A robot's sheet-steel shell stands on a flat base plate and must come off for repairs. This part, used 1,200 times a year, ties the foot of a shell wall to that plate. The wall is 1.2 mm thick and upright, and its outside is visible, so nothing may show there. An M4 screw comes up through a 5.2 mm hole in the plate, its axis 13 mm in from the wall's inner face; nobody can hold a nut from inside. If people lift the machine by its shell, the base hangs from these points. Take 145 N downward on one of them, which is half the empty machine's weight.

An angle does the job: one leg against the wall, the other flat on the plate with a captive thread. Both legs are 22 mm long and the part is 24 mm wide, which leaves 9 mm from the screw's axis to the free edge.

The pull bends the flat leg at the fold. From the screw to the upright leg's face is 11 mm, so 145 N gives 1.6 N m. At 24 mm wide and 2 mm thick the section modulus is 16 mm³, and the stress is 100 MPa, which DC01 stands. I wouldn't go thinner.

The 5.4 mm hole takes an M4 clinch nut, pressed in from above so that the screw pulls it into the sheet. The lug is laser cut, folded once and stitch welded to the wall's inner face, then coated with the shell.

The model, in CadQuery:

```python
"""Shell lug."""

import cadquery as cq

SHEET = 2
LUG_W, LUG_LEG, LUG_HOLE = 24, 22, 13
CLINCH = {3: (4.2, 6.3, 1.5), 4: (5.4, 7.9, 2), 5: (6.4, 8.7, 2), 6: (8.7, 11, 4)}  # shank, body, height

lug = (
    cq.Workplane("XZ")
    .polyline([(0, LUG_LEG), (0, 0), (LUG_LEG, 0), (LUG_LEG, SHEET), (SHEET, SHEET), (SHEET, LUG_LEG)])
    .close()
    .extrude(LUG_W / 2, both=True)
    .edges(cq.selectors.NearestToPointSelector((SHEET, 0, SHEET)))
    .fillet(SHEET)
    .edges("|Y and <X and <Z")
    .fillet(2 * SHEET)
    .faces("<Z")
    .workplane(origin=(LUG_HOLE, 0, 0))
    .hole(CLINCH[4][0])
)

result = lug
```
